Inductive sensors on a fixed beam must see a carriage pass. This part trips them. Datum: midway between two M4 threads, 80 mm apart, in the carriage's vertical rear edge.

- Carriage edge: 15 mm high, 7.5 mm above and below the threads.
- Sensors: 14 mm high, centred 27.5 mm below the threads. Their faces lie 1.5 mm inside the edge's plane, and they sense steel at up to 3 mm.
- A limit sensor must stay tripped for 120 mm after it first switches, until the carriage rests on its buffers.
- A drag chain, with its pivot caps, runs 7.7 mm outside the edge's plane; screw heads included, the part must stay clear of it.
- Motion: 1.67 m/s, both ways. No contact.
- Oil mist, indoors.
- 200 a year.

The sensors respond best to steel, and the chain leaves little depth, so a flat plate of 3 mm S235 is enough. Screwed against the carriage's edge, it passes the sensors at 1.5 mm, half their range. With button-head screws it reaches about 5.2 mm out, which leaves 2.5 mm to the chain.

Its length of 140 mm is the 120 mm of overrun plus 20 mm, so the sensor is still covered when the carriage is on its buffers. It hangs 35 mm below the screws and covers the sensor's full height, which ends at 34.5 mm. Above the screws it stops at 7 mm, just under the carriage's top.

It is laser-cut with two 4.5 mm holes and needs no bend. The corners have a 3 mm radius for hands and cables. Zinc plating keeps off rust and does not disturb the sensing.

CAD program (OpenSCAD, mm):

```openscad
// X flag.

$fn = 96;

eps = 0.01;

clearance_4 = 4.5;
x_flag_l = 140;
x_flag_h = 42;
x_flag_t = 3;
flag_screws = [-40, 40];
x_flag_top = 7;  // above its screws

module rounded_rectangle(l, h, r) {
    offset(r = r)
        square([l - 2 * r, h - 2 * r], center = true);
}

module flag() {
    difference() {
        linear_extrude(height = x_flag_t)
            translate([0, x_flag_top - x_flag_h / 2])
                rounded_rectangle(x_flag_l, x_flag_h, x_flag_t);
        for (x = flag_screws)
            translate([x, 0, -eps])
                cylinder(d = clearance_4, h = x_flag_t + 2 * eps);
    }
}

flag();
```
